Beside the contacts of a breaker pole, the arc would burn the plastic case. A lining is wanted on each side of it, which should also help to blow the arc into the splitter plates. Coordinates in mm from the point where the contacts meet, x forward and y up.
- The splitter plates begin at y = 11.6.
- A guide rib of the case runs straight from (-7.0, -6.6) to (-13.4, 1.0). The lining must stay on the contacts' side of it.
- A rivet boss of the case, 6.2 mm in diameter, stands at (4, 5.3). Behind, a wall of the case has its face at x = -17.45, from y = 6.1 up. The lining must fit between them.
- Two pegs on the case, 3.16 mm in diameter and 1 mm long, at (-10, 6.1) and (-3.5, -0.9). They alone must hold the lining.
- The arc's metal rails are 8 mm wide. The pegs' seats lie 5.1 mm from the middle plane.
- One outline should suit both sides.
- 800,000 a year.

Vulcanised fibre gives off gas when an arc touches it, which cools the arc and pushes it away. It comes as sheet, and a flat shape can be blanked from it with a hardened punch and die, so the lining is a plain 1 mm plate. A steel-rule die would be cheaper, but it is only true to 0.1 or 0.2 mm, which is more than the whole grip on the pegs. Being flat, it serves either side when turned over.

On its seats its face lies 4.1 mm from the middle plane, 0.1 clear of the 8 mm rails. The arc is thus held between the two linings and can't slip round a rail's edge.

The outline covers the way from the contacts to the splitter plates: 17.8 by 18.5 mm, ending 0.5 short of the plates. One corner is cut off along the guide rib, about 0.25 mm clear of it. The front edge stops 0.1 mm short of the rivet boss, and the rear edge 0.45 mm short of the wall.

The two holes are 3.1 mm, 0.06 less than the pegs, so the fibre grips when pressed on. At least 2.7 mm of material stays around each hole, and the corners are rounded to 1 or 2 mm.

CAD program (build123d, mm):

```python
"""Arc side plate. Lines the case beside the contacts, and gives off gas in the arc.

x is forward and y up, but the origin is not where the contacts meet: here that point is (21, 40.9).
"""

from math import atan2, cos, degrees, dist, hypot, radians, sin, tan
from build123d import *

def polar(r, angle, centre=(0, 0)):
    return centre[0] + r * cos(radians(angle)), centre[1] + r * sin(radians(angle))


def heading(a, b):
    return degrees(atan2(b[1] - a[1], b[0] - a[0]))


PLATE_V = 52.5
LINER_T = 1
LINER_HOLE = 3.1
LINER_PEGS = [(11, 47), (17.5, 40)]
LINER = [(4, PLATE_V - 0.5, 1), (4, 46.6, 2), (15, 33.5, 2), (21.8, 33.5, 2), (21.8, PLATE_V - 0.5, 1)]
CUT = Mode.SUBTRACT


def turn_at(a, b, c):
    return (heading(b, c) - heading(a, b) + 180) % 360 - 180


def outline(*corners):
    """A face through corners (x, y) or (x, y, radius)."""
    marks = []
    for a, b, c in zip(corners[-1:] + corners[:-1], corners, corners[1:] + corners[:1]):
        r, turn = b[2] if len(b) > 2 else 0, turn_at(a, b, c)
        back, inward = r * tan(radians(abs(turn) / 2)), heading(a, b) + turn / 2 + (90 if turn > 0 else -90)
        marks.append([polar(back, heading(b, a), b), polar(hypot(r, back) - r, inward, b), polar(back, heading(b, c), b)])
    arcs = [Edge.make_three_point_arc(*m) for m in marks if dist(m[0], m[2]) > 1e-6]
    lines = [Edge.make_line(m[2], n[0]) for m, n in zip(marks, marks[1:] + marks[:1]) if dist(m[2], n[0]) > 1e-6]
    face = Face(Wire.combine(lines + arcs)[0])
    return face if face.normal_at().Z > 0 else -face


with BuildPart() as liner:
    with BuildSketch():
        add(outline(*LINER))
        with Locations(LINER_PEGS):
            Circle(LINER_HOLE / 2, mode=CUT)
    extrude(amount=LINER_T)

result = liner.part
```
